Lower half of a drone's slide-in battery case, please. Origin at the middle of the case's front lower edge, y toward the tail, z up, mm.

The tunnel is 30.8 wide and 13.8 high. Rails below it, inner faces at x ±6.3, tops at z 0, must guide the pack and refuse it upside down; there is 1.5 of depth between them. Ribs stop it at y 0, beyond x ±12. The tail ends at y 63.

Inside go a 25 x 38 x 7 cell, centred at y 40.5, and a 27.2 x 19.2 x 0.8 board, underside z 4.4, from y 1.2, with 1.5 holes at (±11.4, 14.4). Its two sockets face forward at x -6.2 (8 wide) and 6.8 (8.94 wide), z 5.2 to 8.5.

The lid meets you at z 6.8; its back wall is open 13 wide under the latch. Its latch, 11 wide, underside z 11.55, bends down from y 46.5 and must not be overbent; it lets go after 0.8 at y 59.5. A finger pulls against the thumb with 10 N. 200,000 a year.

The case guards a soft cell, so it is closed and tough: ABS, injection moulded with 0.9 mm walls, and welded to the lid. It is 30.2 mm wide and 62.6 mm long. An ultrasonic weld needs a ridge to melt, which a flat seam would lack: one 0.3 mm high and 0.6 mm wide at its foot runs along the middle of the seam, wherever the lid meets it.

Two runners, 1.2 mm deep, slide between the rails with 0.2 mm a side. Their noses turn in to find the way, and upside down they have nowhere to go.

Four ribs centre the cell with 0.2 mm a side, and their tips rise 1.4 mm past the seam to locate the lid. The board rests on two shouldered pegs and two ribs; the front wall is notched for its sockets.

For the finger, a tongue stands 9.4 mm out of the back, 11 mm wide and 1.4 mm thick, with a ridge to pull on. At 10 N x 8.5 mm its root sees 85/3.6 = 24 MPa. The back wall that carries it would be too weak at the case's usual 0.9 mm: over the same 11 mm it would see 85/1.49 = 57 MPa, while ABS yields at about 40. So this wall is thickened inward to 1.4 mm, from the floor to the seam and out to x ±9, which brings it down to 24 MPa as well. Above it the back wall rises to z 10.05, so the latch can dip 1.5 mm there, enough to let go, and no further. This upper part is 1.0 mm thick. On a 0.9 mm wall it would overhang by 0.1 mm inside and catch on the mould's core; the thicker wall below prevents that too.

CAD program (CadQuery, mm):

```python
"""Battery tray, drawn where it sits in the drone: the middle of the case's front lower edge is at (0, -4, 11.2)."""

import math
import cadquery as cq

WALL, THIN = 1.0, 0.9
DRAFT = math.tan(math.radians(0.6))
BATTERY_X, BATTERY_Y, BATTERY_Z, BATTERY_SEAM, CASE_WALL = 15.1, (-4.0, 58.6), (11.2, 24.75), 18.0, THIN
CELL, CELL_Y = (25.0, 38.0, 7.0), 36.5  # 702538 lithium polymer
LATCH, LATCH_T, LATCH_GAP = (5.5, 42.5, 68.0), 2.0, 1.5  # half width, root, tip; thickness; gap to its stop
RAIL_X, RUNNER_H, RUNNER_PLAY = 6.8, 1.2, 0.2  # two runners under the pack slide between the belly's rails, and won't enter upside down
GRIP_T, GRIP_RIDGE = 1.4, 1.0  # thumb and finger pinch the latch toward a fixed tongue, and pull by their ridges
CONTACT = (-6.2, -7.5)
USB_X = 6.8
NOTCH_H = 1.8
BOARD_T = 0.8
PACK_Z = 15.6
PACK_PEGS = [(11.4, 10.4), (-11.4, 10.4)]
WELD_RIDGE = (0.6, 0.3)  # width at its foot, height; it melts as the lid is welded on


def prism(half_width, front, back, z0, z1, in0=0.0, in1=0.0, x=0.0):
    """An oblong raised from z0 to z1, drawn in by in0 at the start and by in1 at the end."""
    width, depth = 2 * half_width, back - front
    start = cq.Workplane("XY", origin=(x, (front + back) / 2, z0)).rect(width - 2 * in0, depth - 2 * in0)
    if in0 == in1:
        return start.extrude(z1 - z0)
    return start.workplane(offset=z1 - z0).rect(width - 2 * in1, depth - 2 * in1).loft(ruled=True)


def rib(x0, x1, y, root, tip, thickness=WALL):
    """A drafted rib along x, from x0 to x1."""
    return prism(abs(x1 - x0) / 2, y - thickness / 2, y + thickness / 2, root, tip, -DRAFT * abs(tip - root), 0, (x0 + x1) / 2)


def case_outline(z, by=0.0):
    """The case's outline at z, with each side moved inward."""
    front, back = BATTERY_Y
    return (
        cq.Sketch()
        .rect(2 * (BATTERY_X - by), back - front - 2 * by)
        .vertices()
        .fillet(1.6 - by)
        .moved(cq.Location((0, (front + back) / 2, z)))
    )


def case_loft(*sections):
    return cq.Workplane("XY").placeSketch(*sections).loft(ruled=True)


def case_notches(z0, z1):
    """For the blade socket, and for a USB-C receptacle (shell 8.94 x 3.26)."""
    socket, usb = (
        prism(half, BATTERY_Y[0] - 1, BATTERY_Y[0] + 1.5, z0, z1, x=x) for x, half in ((CONTACT[0], 4.15), (USB_X, 4.75))
    )
    return socket.union(usb)


def weld_ridge():
    """Stands on the seam wherever the lid meets it."""
    (width, height), middle = WELD_RIDGE, CASE_WALL / 2
    top = BATTERY_SEAM + height
    outer = case_loft(case_outline(BATTERY_SEAM, middle - width / 2), case_outline(top, middle - 0.02))
    inner = case_loft(case_outline(BATTERY_SEAM, middle + width / 2), case_outline(top, middle + 0.02))
    return (
        outer.cut(inner)
        .cut(case_notches(BATTERY_SEAM - 1, BATTERY_SEAM + 1))  # the sockets
        .cut(prism(LATCH[0] + 1.1, BATTERY_Y[1] - 1.5, BATTERY_Y[1] + 1, BATTERY_SEAM - 1, BATTERY_SEAM + 1))  # the lid's opening under the latch
    )


floor, wall = BATTERY_Z[0] + CASE_WALL, BATTERY_X - CASE_WALL

# The lower half of the battery case, from its seam to the far face
lean = DRAFT * (BATTERY_SEAM - BATTERY_Z[0])
tray = (
    case_loft(case_outline(BATTERY_SEAM), case_outline(BATTERY_Z[0] + 0.4, lean), case_outline(BATTERY_Z[0], lean + 0.4))
    .cut(case_loft(case_outline(BATTERY_SEAM, CASE_WALL), case_outline(floor, CASE_WALL + lean)))
    .cut(case_notches(BATTERY_SEAM, BATTERY_SEAM - NOTCH_H))
    .union(weld_ridge())
)

for side in (1, -1):
    for y in (CELL_Y - 13, CELL_Y + 13):  # these centre the cell and locate the lid
        tray = tray.union(rib(side * (CELL[0] / 2 + 0.2), side * (wall + 0.3), y, floor, BATTERY_SEAM))
        tray = tray.union(prism(0.65, y - WALL / 2, y + WALL / 2, BATTERY_SEAM, BATTERY_SEAM + 1.4, x=side * (wall - 0.75)))
    tray = tray.union(rib(side * 12.6, side * (wall + 0.3), 1.0, floor, PACK_Z))

# makes the back wall as thick as the tongue that it carries
tray = tray.union(prism(9, BATTERY_Y[1] - GRIP_T, BATTERY_Y[1] - 0.5, floor, BATTERY_SEAM, -DRAFT * (BATTERY_SEAM - floor), 0))
# shuts the case under the latch, and stops it
tray = tray.union(prism(LATCH[0] + 0.7, BATTERY_Y[1] - WALL, BATTERY_Y[1], BATTERY_SEAM, BATTERY_Z[1] - LATCH_T - LATCH_GAP, 0, 0.03))

# the runners, whose noses turn in
x, nose = RAIL_X - WALL / 2 - RUNNER_PLAY, BATTERY_Y[0] + 0.8
runner = (
    cq.Workplane("XY", origin=(0, 0, BATTERY_Z[0] - RUNNER_H))
    .polyline([(x - 1.9, nose), (x - 1, nose), (x, nose + 3), (x, BATTERY_Y[1] - 0.8), (x - THIN, BATTERY_Y[1] - 0.8), (x - THIN, nose + 3)])
    .close()
    .extrude(RUNNER_H)
)
tray = tray.union(runner).union(runner.mirror("YZ"))

# the finger's tongue
tongue = prism(LATCH[0], BATTERY_Y[1] - 0.5, LATCH[2], BATTERY_SEAM - GRIP_T, BATTERY_SEAM).edges("|Z and >Y").fillet(1.5)
tray = tray.union(tongue)
tray = tray.union(rib(1 - LATCH[0], LATCH[0] - 1, LATCH[2] - 0.9, BATTERY_SEAM - GRIP_T, BATTERY_SEAM - GRIP_T - GRIP_RIDGE))

for at in PACK_PEGS:
    height = PACK_Z - floor
    tray = tray.union(cq.Workplane(obj=cq.Solid.makeCone(1.2 + DRAFT * height, 1.2, height, cq.Vector(*at, floor))))
    tray = tray.union(cq.Workplane("XY", origin=(*at, PACK_Z)).circle(1.3 / 2).extrude(BOARD_T + 0.4))

result = tray
```
